In a motor's optical encoder, a lamp shines through a turning disc onto a detector. One part must steady the lamp and keep dust off the disc. Datum: the encoder housing's outer step on the axis, z rearward; mm.

- Housing: Ø47.4; its middle, Ø43.5, stands 1 higher, with a notch 8.5 wide from R20.65 outward, on the lamp's radius.
- Main board: Ø44.8×1.6, underside at z 12. This part goes onto it from below.
- Lamp, soldered to the board at R14.5: can Ø4.7 down to z 7.3, lens tip at z 6.3; flange Ø5.4, lower face at z 11.2.
- Disc: Ø33, z 3.3 to 4.3, turning at 5000 rpm. Its hub is Ø12 up to z 5.8.
- Board pillars reach out to R21.5.
- The board's pin strip and socket stand beside the lamp, z 2 to 12, and come within 4.4 of the lamp's radius.
- About 95 °C; stray light must be kept down.
- 50,000 a year.

Dust ring and lamp arm can be one moulding, which fixes the lamp's direction relative to the main board without an extra joint. Black PBT-GF30 is stiff at 95 °C and absorbs stray light.

The ring is 47.4 mm outside with a 44 mm bore, so it passes the pillars. Its lower edge stops 0.2 mm above the housing's step and overlaps the raised middle. Dust has to turn a corner to get in, yet the ring never lifts the board off its pillars. At the top, a ledge and a 1.4 mm lip locate the board for gluing.

The arm is 8 mm wide and its underside lies at z 5.5, clearing the disc by 1.2 mm. A sleeve 5.7 mm long guides the can with 0.10 to 0.18 mm of play and supports its flange.

The lower half of the mould forms the ring's bore, which narrows upward by 1°. Above the arm, only the upper half can form it, and the same slope would be an undercut of 0.09 mm. Over the arm's width the bore therefore leans outward by 1°, from R21.88 at the arm's top to R21.97 at the ledge, which still reaches 0.43 mm under the board. The sides of this relief lean by 3°, so that the mould's halves close on a slope there and don't rub.

Below the arm, an 8 mm foot, slightly tapered, drops into the housing's notch with about 0.3 mm each side, so the part fits only one way round.

CAD program (FreeCAD, mm):

```python
"""Emitter holder. Dust ring and the emitter's arm in one; it is glued to the main board, and closes a labyrinth on the housing's step. The arm lies on x.
z = 0 is the ring's lower edge, 0.2 above the brief's datum. The constants in _Z count from the motor's mounting face; the datum lies at 99.5 there."""

import math
import FreeCAD as App
import Part
from FreeCAD import Vector

DRAFT = 1  # outer faces of castings and mouldings
HOUSING_Z, HOUSING_D, HOUSING_T, HOUSING_STEP = 98, 47.4, 2.5, 1
DETECTOR_Z = HOUSING_Z + HOUSING_T
TRACK_R = 14.5
HOLDER_GAP, HOLDER_BORE, HOLDER_LIP = 0.2, 44, 1.4
HOLDER_Z = DETECTOR_Z - HOUSING_STEP + HOLDER_GAP
ARM_Z, ARM_W, ARM_T, FOOT_R = 105, 8, 1.5, 20.9
MAIN_Z = 111.5
MAIN_D = 44.8
EMITTER_D = 4.7
EMITTER_FLANGE_T = 0.3
EMITTER_Z = 111


def lean(height, angle=DRAFT):
    return height * math.tan(math.radians(angle))


def half_section(points):
    """A section (r, z) to revolve about z."""
    corners = [Vector(r, 0, z) for r, z in points]
    return Part.Face(Part.makePolygon(corners + corners[:1]))


def rectangle(x_min, x_max, width, z, grow=0):
    """A rectangular wire at height z, symmetric about x, with each side moved outward by `grow`."""
    x0, x1, y = x_min - grow, x_max + grow, width / 2 + grow
    return Part.makePolygon([Vector(x0, -y, z), Vector(x1, -y, z), Vector(x1, y, z), Vector(x0, y, z), Vector(x0, -y, z)])


LEDGE, ARM_FLOOR = MAIN_Z - HOLDER_Z, ARM_Z - HOLDER_Z
HOLDER_TOP_BORE = HOLDER_BORE - 2 * lean(LEDGE)
ARM_TOP = ARM_FLOOR + ARM_T
ARM_TOP_R = HOLDER_BORE / 2 - lean(ARM_TOP)  # of the ring's bore, at the arm's top

top, lip, sleeve = LEDGE + HOLDER_LIP, MAIN_D / 2 + 0.15, EMITTER_Z - EMITTER_FLANGE_T - ARM_Z

# above the arm the mould's upper half forms the ring's bore, so it leans outward there
relief = Part.makeLoft([
    rectangle(ARM_TOP_R - 1, ARM_TOP_R + 1, ARM_W, ARM_TOP),
    rectangle(ARM_TOP_R - 1, ARM_TOP_R + 1, ARM_W, ARM_TOP + LEDGE, lean(LEDGE, 3 * DRAFT)),
], True, True)  # the mould's halves close on these sides
relief = relief.common(Part.makeCone(ARM_TOP_R, ARM_TOP_R + lean(top - ARM_TOP), top - ARM_TOP, Vector(0, 0, ARM_TOP)))
relief = relief.removeSplitter()

arm_end = HOLDER_BORE / 2 + 0.3
a = Vector(TRACK_R, ARM_W / 2, ARM_FLOOR)
b = Vector(TRACK_R, -ARM_W / 2, ARM_FLOOR)
c = Vector(arm_end, -ARM_W / 2, ARM_FLOOR)
d = Vector(arm_end, ARM_W / 2, ARM_FLOOR)
arm_outline = Part.Wire([
    Part.Arc(a, Vector(TRACK_R - ARM_W / 2, 0, ARM_FLOOR), b).toShape(),
    Part.LineSegment(b, c).toShape(),
    Part.LineSegment(c, d).toShape(),
    Part.LineSegment(d, a).toShape(),
])
arm = Part.Face(arm_outline).extrude(Vector(0, 0, ARM_T))
emitter_sleeve = Part.makeCone(ARM_W / 2 - 0.1, ARM_W / 2 - 0.2, sleeve - ARM_T, Vector(TRACK_R, 0, ARM_TOP))

# the foot, which keys it to the housing
foot = Part.makeLoft([
    rectangle(FOOT_R - 0.1, HOLDER_BORE / 2 + 0.3, ARM_W, 0, -lean(ARM_FLOOR)),
    rectangle(FOOT_R - 0.1, HOLDER_BORE / 2 + 0.3, ARM_W, ARM_FLOOR),
], True, True)

ring = half_section([
    (HOLDER_BORE / 2, 0),
    (HOUSING_D / 2, 0),
    (HOUSING_D / 2 - lean(top), top),
    (lip + 0.05, top),
    (lip, LEDGE),
    (HOLDER_TOP_BORE / 2, LEDGE),
]).revolve(Vector(0, 0, 0), Vector(0, 0, 1), 360)

holder = arm.fuse(emitter_sleeve).fuse(foot).fuse(ring).removeSplitter()
holder = holder.cut(relief)
holder = holder.cut(Part.makeCone(EMITTER_D / 2 + 0.03, EMITTER_D / 2 + 0.09, sleeve, Vector(TRACK_R, 0, ARM_FLOOR)))

result = holder.removeSplitter()
Part.show(result)
```
